We need the joint between a quadcopter's skid and its rear landing leg, two per aircraft and 200 a year.

The skid is a 5 mm spring rod whose end points up along the leg. Put the datum at the tip of the rod, on its axis. The rod is straight for 16 mm below the tip and then bends away. It has a 2 mm cross hole 7 mm below the tip, running fore and aft, for a spring pin 10 mm long.

The leg is a flat aluminium plate. Its outer face lies 4 mm inboard of the rod's axis, and it has M3 threads 6 and 20 mm above the tip. M3 x 12 screws come from outside and should reach 4 mm into it.

A hard landing gives 200 N upward at the skid, 46 mm below the tip along the leg, which leans 22° from upright. Wet grass and mud are normal.

Since the leg leans, 200 x sin 22° = 75 N of the landing load acts across the foot. At the lower screw, 52 mm above the skid, that is 3.9 N m. The section there is 14 mm wide less a 3.4 mm hole, and 8 mm thick, with a modulus of 113 mm³: 34 MPa. So 6061-T6 is ample, milled and anodised against wet ground.

The 8 mm thickness also comes from the fits. It puts the rod's axis 4 mm from the leg, leaves 1.45 mm of metal on each side of a 5.1 mm hole, and lets a 12 mm screw reach 4 mm into the leg.

The rod goes in 14 mm deep, so the foot ends 2 mm above the start of the bend. Adhesive holds the rod and the cross pin keys it against turning. The foot is 41 mm long, with a rounded top around the upper screw.

CAD program (FreeCAD, mm):

```python
"""Rear foot. z runs up the rod's axis from the skid, so the rod's tip is at z = 46; x points outward."""

import FreeCAD as App
import Part
from FreeCAD import Vector

M3_CLEAR = 3.4
HORN_PIN = 2
SKID_BEND = 10
HORN_TOP = 26
HEEL_RISE = 2 * SKID_BEND
FOOT_LOW, FOOT_HALF, HORN_HOLE, HORN_PIN_Z = 12, 4, 5.1, 19
REAR_FOOT_W = 14
REAR_FOOT_SCREWS = (52, 66)


def rod(d, start, way, length):
    return Part.makeCylinder(d / 2, length, start, way)


def drilled(d, start, way, depth):
    """A blind hole that ends in the drill's point."""
    point = Part.makeCone(d / 2, 0, 0.3 * d, start + way * depth, way)
    return rod(d, start, way, depth).fuse(point)


def round_corners(shape, z, radius):
    """Round the two edges along x at height z."""
    edges = [e for e in shape.Edges
             if abs(e.CenterOfMass.x) < 0.01 and abs(e.CenterOfMass.z - z) < 0.01]
    return shape.makeFillet(radius, edges)


low = FOOT_LOW + HEEL_RISE
top = REAR_FOOT_SCREWS[1] + REAR_FOOT_W / 2

foot = Part.makeBox(2 * FOOT_HALF, REAR_FOOT_W, top - low,
                    Vector(-FOOT_HALF, -REAR_FOOT_W / 2, low))
foot = round_corners(foot, low, 2)
foot = round_corners(foot, top, REAR_FOOT_W / 2 - 0.5)

for z in REAR_FOOT_SCREWS:
    foot = foot.cut(rod(M3_CLEAR, Vector(-2 * FOOT_HALF, 0, z), Vector(1, 0, 0), 4 * FOOT_HALF))

horn_hole = drilled(HORN_HOLE, Vector(0, 0, low), Vector(0, 0, 1), HORN_TOP - FOOT_LOW)
horn_pin_hole = rod(HORN_PIN, Vector(0, -REAR_FOOT_W, HORN_PIN_Z + HEEL_RISE), Vector(0, 1, 0), 2 * REAR_FOOT_W)
foot = foot.cut(horn_hole).cut(horn_pin_hole)

result = foot.removeSplitter()
Part.show(result)
```
